Design the deck that closes the hull and carries everything above it. Datum: its centre, x forward, y left; millimetres.

- Glued beneath: a foam slab 730 × 364, with a central duct of 210 bore, an air channel 190 wide along x, and hollows at |x| 94–266, |y| 101–168 and at |x| 312–358, |y| 113–167. Under each foot screw the slab has a recess, 17 across and 3 deep, with room for a nut. The skirt needs a 16 bonding lap outside the slab.
- Frame feet: M4 at x ±290 ± 8, y ±140; each foot pulls up with 64 N.
- Hull rods, M4: (±325, ±175), (±255, ±175), (±325, ±105).
- M3 screws from above: fan bridge (±122, ±9); rear box (−245/−163, 111/47), (−226/−182, 31.5), and the front box turned half round; battery tray (−281/−341, 86/−70); valve (185.5, 139.5), (164.5, 160.5).
- Wells 176 × 48 in the slab at (0, ±149) need openings and lashing holes.

It lives in spray, and mass matters.

The underside disappears under glue, so every screw needs a thread that is in place beforehand. Plywood suits this: T-nuts bite into it from below, and it bonds to foam and cloth. It is routed and then painted against spray.

The sheet is 770 × 400 × 6 mm. That leaves 20 mm outside the slab at the ends and 18 mm along the sides, enough for the 16 mm lap. The opening matches the duct's 210 mm bore. T-nut holes are 5.5 mm for M4 and 4 mm for M3; the hull rods pass through 4.5 mm holes. Of the straight pull, each foot screw takes 64 / 2 = 32 N.

Ten pockets, 3 mm deep, are routed into the underside and remove about 15% of the wood. They lie over the air channel and the slab's hollows, where there is no glue, and miss every T-nut, so each nut sits in the full 6 mm. Each well gets a 118 × 40 mm hatch with four 4.5 mm lashing holes.

The model, in CadQuery:

```python
"""Deck. The origin is at the middle of its underside, z up."""

import cadquery as cq

M4_HOLE = 4.5
DECK_L = 770
DECK_W = 400
DECK_T = 6
FAN_OPENING = 210
HATCH_L, HATCH_W, HATCH_R, HATCH_Y = 118, 40, 5.5, 149
LASH_HOLE, LASH_X, LASH_Y = 4.5, 81, 15  # four lashing holes round each hatch
CELL_R = 12
POCKET_DEPTH, DECK_POCKETS = 3, [(132, 262, -22, 90), (132, 262, -90, -55), (270, 364, -55, 55), (96, 266, -168, -120), (200, 266, 120, 168)]
T_NUTS = {3: (4, 13), 4: (5.5, 15)}
HULL_BOLT_SPREAD = 35
POST_X = 290
POST_Y = 140
FOOT_SCREW_X = 8
BRIDGE_SCREW_X = 122
BRIDGE_SCREW_Y = 9
BOX_X = 204
TANK_L = 144
TANK_Y = -46
TANK_EAR_X = 22
TANK_EAR_Y = TANK_L / 2 + 5.5
VALVE_AT = (175, 150)
VALVE_SCREW = 10.5
BOARD_Y = 79
BOARD_SCREW = (41, 32)
BATTERY_AT = (-311, 8)
TRAY_SCREW = (30, 78)
CORNERS = [(1, -1), (1, 1), (-1, -1), (-1, 1)]


def four(x, y):
    return [(sx * x, sy * y) for sx, sy in CORNERS]


HULL_BOLTS = [(sx * (POST_X + i * HULL_BOLT_SPREAD), sy * (POST_Y + j * HULL_BOLT_SPREAD)) for sx, sy in CORNERS for i, j in ((1, 1), (-1, 1), (1, -1))]
FOOT_SCREWS = [(x + s * FOOT_SCREW_X, y) for x, y in four(POST_X, POST_Y) for s in (1, -1)]
BRIDGE_SCREWS = four(BRIDGE_SCREW_X, BRIDGE_SCREW_Y)
LASH_HOLES = [(x, s * HATCH_Y + y) for s in (1, -1) for x, y in four(LASH_X, LASH_Y)]
STUDS = [(x, BOARD_Y + y) for x, y in four(*BOARD_SCREW)]
TANK_BOLTS = [(s * TANK_EAR_X, TANK_Y + TANK_EAR_Y) for s in (1, -1)]
BOX_BOLTS = [(s * (x - BOX_X), s * y) for s in (1, -1) for x, y in STUDS + TANK_BOLTS]
TRAY_SCREWS = [(BATTERY_AT[0] + x, BATTERY_AT[1] + y) for x, y in four(*TRAY_SCREW)]
VALVE_HOLES = [(s * VALVE_SCREW, -s * VALVE_SCREW) for s in (1, -1)]
VALVE_SCREWS = [(VALVE_AT[0] + x, VALVE_AT[1] + y) for x, y in VALVE_HOLES]
DECK_NUTS = BRIDGE_SCREWS + BOX_BOLTS + TRAY_SCREWS + VALVE_SCREWS
POCKETS = [[s * edge for edge in pocket] for s in (1, -1) for pocket in DECK_POCKETS]


def rooms(rows, r, depth):
    """Rounded blocks, each by its two sides in x and in y."""
    blocks = cq.Workplane("XY")
    for x0, x1, y0, y1 in rows:
        block = (
            cq.Workplane("XY")
            .center((x0 + x1) / 2, (y0 + y1) / 2)
            .rect(abs(x1 - x0), abs(y1 - y0))
            .extrude(depth)
            .edges("|Z")
            .fillet(r)
        )
        blocks = blocks.add(block)
    return blocks.combine()


HATCHES = [(-HATCH_L / 2, HATCH_L / 2, y - HATCH_W / 2, y + HATCH_W / 2) for y in (HATCH_Y, -HATCH_Y)]

deck = (
    cq.Workplane("XY")
    .box(DECK_L, DECK_W, DECK_T, centered=(True, True, False))
    .cut(cq.Workplane("XY").circle(FAN_OPENING / 2).extrude(DECK_T))
    .cut(rooms(HATCHES, HATCH_R, DECK_T))
    .cut(rooms(POCKETS, CELL_R, POCKET_DEPTH))
)

for spots, d in (
    (HULL_BOLTS, M4_HOLE),
    (LASH_HOLES, LASH_HOLE),
    (FOOT_SCREWS, T_NUTS[4][0]),
    (DECK_NUTS, T_NUTS[3][0]),
):
    deck = deck.cut(cq.Workplane("XY").pushPoints(spots).circle(d / 2).extrude(DECK_T))

result = deck
```
